A vacuum gauge head is held on its system by this one port. All depths are from the sealing face.

Requirements:
- KF10 to ISO 2861: 30 mm outside, 3 mm rim, 15 degree back, 12.2 mm recess kept clear for 2.5 mm, face Ra 0.8. A KF10/16 clamp must close behind it.
- It joins the side of a stainless tube, 35 mm outside with a 2 mm wall, whose axis lies 34 mm down and which has a 10 mm hole. The joint is permanent and leak-tight.
- It holds a filter disc, 11.9 × 2 mm, that a technician can take out from the face side with circlip pliers. The circlip is a DIN 472 12 × 1: bore 12 mm, groove 12.5 × 1.1 mm.
- A hand may press with 100 N, parallel to the port's axis and 93 mm from it.

The part is round except where it meets the tube, so it is turned from 304 bar. Neck and taper come first; face, recess and groove are then cut in one chucking so that they run true to each other. The foot is coped last, to a 17.5 mm radius.

The circlip groove starts 3.3 mm down, which leaves a 0.8 mm land below the recess. The filter sits under the circlip on a shoulder at 6.4 mm, where the bore drops from 12 to 10 mm.

A standard 14 mm neck would leave only 1 mm of wall round the filter. At 16 mm the wall is 2 mm, and bending from the hand falls from 75 to 34 MPa there. The foot is 14 mm over a 10 mm bore, matching the tube's wall for welding; 9300 Nmm over its 199 mm3 section modulus gives 47 MPa, before the tube wall's own flexing. An 18 mm ring stands just above the foot.

The model, in FreeCAD:

```python
"""Flange."""

import math
import FreeCAD as App
import Part
from FreeCAD import Vector

TUBE_D = 35
PORT_HEIGHT = 34
EDGE = 0.3
KF_D, KF_RIM, KF_TAPER, KF_RECESS, KF_DEEP, KF_BORE = 30, 3, 15, 12.2, 2.5, 10
NECK_D, RING_D, RING_FROM, RING_TO, RING_SLOPE = 16, 18, 11, 15, 1.2
KF_BACK = KF_RIM + (KF_D - NECK_D) / 2 * math.tan(math.radians(KF_TAPER))
FOOT_D, FLANGE_L = 14, 18.5  # as turned; the foot is then coped to the tube, and its wall is as thick as the tube's
CLIP_SEAT_D, GROOVE_AT, GROOVE_D, GROOVE_W = 12, 3.3, 12.5, 1.1  # bore and groove of DIN 472 12 x 1
FILTER_T = 2
FILTER_SEAT = GROOVE_AT + GROOVE_W + FILTER_T
FLANGE_OUTSIDE = [
    (FOOT_D / 2, -FLANGE_L), (FOOT_D / 2, -RING_TO), (RING_D / 2 - EDGE, -RING_TO), (RING_D / 2, EDGE - RING_TO), (RING_D / 2, -RING_FROM),
    (NECK_D / 2, RING_SLOPE - RING_FROM), (NECK_D / 2, -KF_BACK), (KF_D / 2, -KF_RIM),
    (KF_D / 2, -EDGE / 2), (KF_D / 2 - EDGE / 2, 0)]
FLANGE_INSIDE = [
    (KF_RECESS / 2 + EDGE / 2, 0), (KF_RECESS / 2, -EDGE / 2), (KF_RECESS / 2, -KF_DEEP), (CLIP_SEAT_D / 2, -KF_DEEP),
    (CLIP_SEAT_D / 2, -GROOVE_AT), (GROOVE_D / 2, -GROOVE_AT),
    (GROOVE_D / 2, -GROOVE_AT - GROOVE_W), (CLIP_SEAT_D / 2, -GROOVE_AT - GROOVE_W),
    (CLIP_SEAT_D / 2, -FILTER_SEAT), (KF_BORE / 2, -FILTER_SEAT), (KF_BORE / 2, -FLANGE_L)]


def revolved(outline):
    points = [Vector(r, 0, z) for r, z in outline]
    face = Part.Face(Part.makePolygon(points + points[:1]))
    return face.revolve(Vector(0, 0, 0), Vector(0, 0, 1), 360)


flange = revolved(FLANGE_OUTSIDE + FLANGE_INSIDE)
tube = Part.makeCylinder(TUBE_D / 2, KF_D, Vector(-KF_D / 2, 0, -PORT_HEIGHT), Vector(1, 0, 0))

result = flange.cut(tube)
Part.show(result)
```
